- Joins a drone's camera head to its four vibration dampers.
- Datum: the dampers' front faces; distances run forward along the roll axis.
- Dampers: 10 mm rubber bobbins with M3 studs 4 mm long, on a 55 mm circle, 45° off the vertical.
- Camera neck: 62 mm across, its rear shoulder 17 mm ahead. It has nine M1.6 radial threads, one every 40° from straight down, at 22.5 mm.
- Behind the shoulder a 57 mm circuit board, 7 mm deep with its parts, is fixed to the neck. A 22 mm nut turns at the rear, and leads leave up to 18 mm off the axis.
- A 3 mm front panel, from 17 to 20 mm, has a 72 mm hole; the piece must float in it.
- Load: 0.45 kg at up to 138 m/s², as the parachute opens. The screws must not shake loose.
- Outdoors, partly in view. 200 a year.

Every seat lies on one axis, so this is a turned piece. Aluminium keeps it light, and anodising protects it outdoors.

The opening parachute loads the four dampers with up to 0.45 × 138 = 62 N. The floor that takes their studs is 4 mm thick, as long as the studs, and is tapped M3 in four places. Its 40 mm bore passes nut and leads.

Ahead of the floor the inside is 60 mm wide, which clears the circuit board. At 17 mm it steps to 62.05 mm, so the neck centres in the bore and stops on a narrow shoulder.

The front is 70 mm across and leaves 1 mm all round in the panel. Further back 66 mm is enough.

Nine countersunk holes of 1.8 mm match the neck's threads. Ahead of each, an M1.6 set screw goes in from the front face and presses on the radial screw, so vibration cannot turn it. The set screws and the dampers' studs go in with threadlocker, as nothing else holds them.

The part in CadQuery (millimetres):

```python
"""Collar. Z runs forward along the roll axis, with the dampers' front faces at z = 625; X points down."""

import cadquery as cq

COLLAR_D = 70
NECK_D = 62
COLLAR_SCREWS, COLLAR_SCREW_X, COLLAR_LOCK_R = [40 * k for k in range(9)], 647.5, 32.7  # a set screw in the front face locks each
DAMPER_CIRCLE = 55
NECK_WEB = (642, 646)
AFT, FLOOR, STEP, FRONT = 625, 629, 639, 650
AFT_R, MOUTH_R, WEB_R = 66 / 2, 40 / 2, 60 / 2
COLLAR_R = COLLAR_D / 2
NECK_R = (NECK_D + 0.05) / 2
EDGE = 0.3
SCREW_R, SINK_R, SCREW_DEPTH = 1.8 / 2, 3.6 / 2, 5

# Points (radius, z), with every outer edge chamfered
outside = [
    (AFT_R - EDGE, AFT),
    (AFT_R, AFT + EDGE),
    (AFT_R, STEP),
    (COLLAR_R - EDGE, STEP),
    (COLLAR_R, STEP + EDGE),
    (COLLAR_R, FRONT - EDGE),
    (COLLAR_R - EDGE, FRONT),
]
inside = [
    (MOUTH_R + EDGE, AFT),
    (MOUTH_R, AFT + EDGE),
    (MOUTH_R, FLOOR - EDGE),
    (MOUTH_R + EDGE, FLOOR),
    (WEB_R, FLOOR),
    (WEB_R, NECK_WEB[0] - EDGE),
    (WEB_R + EDGE, NECK_WEB[0]),
    (NECK_R, NECK_WEB[0]),
    (NECK_R, FRONT - EDGE),
    (NECK_R + EDGE, FRONT),
]

part = (
    cq.Workplane("XZ")
    .polyline(outside + inside[::-1])
    .close()
    .revolve(360, (0, 0, 0), (0, 1, 0))
)

# damper screws
part = (
    part.copyWorkplane(cq.Workplane("XY", origin=(0, 0, FLOOR)))
    .polarArray(DAMPER_CIRCLE / 2, 45, 360, 4)
    .circle(3 / 2)
    .cutBlind(-5)
)

# countersunk screws around the rim; the countersink's cone runs on 1 mm outside the collar
screw = (
    cq.Workplane("XZ", origin=(0, 0, COLLAR_SCREW_X))
    .polyline([
        (COLLAR_R - SCREW_DEPTH, 0),
        (COLLAR_R - SCREW_DEPTH, SCREW_R),
        (COLLAR_R - (SINK_R - SCREW_R), SCREW_R),
        (COLLAR_R + 1, SINK_R + 1),
        (COLLAR_R + 1, 0),
    ])
    .close()
    .revolve(360, (0, 0, 0), (1, 0, 0))
)
for a in COLLAR_SCREWS:
    part = part.cut(screw.rotate((0, 0, 0), (0, 0, 1), a))

# set screws in the front face
part = (
    part.copyWorkplane(cq.Workplane("XY", origin=(0, 0, FRONT)))
    .polarArray(COLLAR_LOCK_R, 0, 360, len(COLLAR_SCREWS))
    .circle(1.6 / 2)
    .cutBlind(-2.5)
)

result = part
```
